On the vertical shaft of a robot's neck, a locknut tightens the lower bearing from below. The nut cannot reach the bearing directly, so a part must pass its force on.

Measured down from the bearing's lower face:
- The bearing housing has a fixed lip that reaches 4 mm down, with a bore of 34 mm and an outside of 45 mm.
- The locknut is 38 mm across and turns with the shaft.
- The shaft is 25 mm with an M25 × 1.5 thread. The bearing's inner ring is about 28.8 mm across at its face, and nothing may rub on the outer ring.
- Clamping force up to 2 kN; no relative motion.

300 pieces a year, dry and indoors.

The nut is wider than the lip's bore, so without a spacer it would run against the fixed housing before it touched the bearing. The sleeve must be longer than 4 mm. I make it 6 mm, which leaves 2 mm between the turning nut and the lip.

The bore is 25.1 mm, so that it slides over the thread. The outside is 28.5 mm, just under the inner ring's edge, and clears the lip by 2.75 mm all round.

After the 0.3 mm chamfers the end faces keep about 93 mm². At 2 kN they see 22 MPa, which aluminium takes easily. Turned from bar, parted off and faced to length, the ends come out parallel enough not to tilt the bearing ring.

The model, in CadQuery:

```python
"""Nut sleeve."""

import cadquery as cq

PAN_BEARING = (25, 37, 7)
NUT_SPACER = 6


def turned(profile):
    """A piece of revolution about z, from its half section (r, z)."""
    return cq.Workplane("XZ").polyline(profile).close().revolve(360, (0, 0), (0, 1))


def sleeve(bore, d, length, edge=0.3):
    return [
        (bore / 2, edge),
        (bore / 2 + edge, 0),
        (d / 2 - edge, 0),
        (d / 2, edge),
        (d / 2, length - edge),
        (d / 2 - edge, length),
        (bore / 2 + edge, length),
        (bore / 2, length - edge),
    ]


RING_FACE = 14.25
NUT_SLEEVE = sleeve(PAN_BEARING[0] + 0.1, 2 * RING_FACE, NUT_SPACER)


def make_nut_sleeve():
    return turned(NUT_SLEEVE)


result = make_nut_sleeve()
```
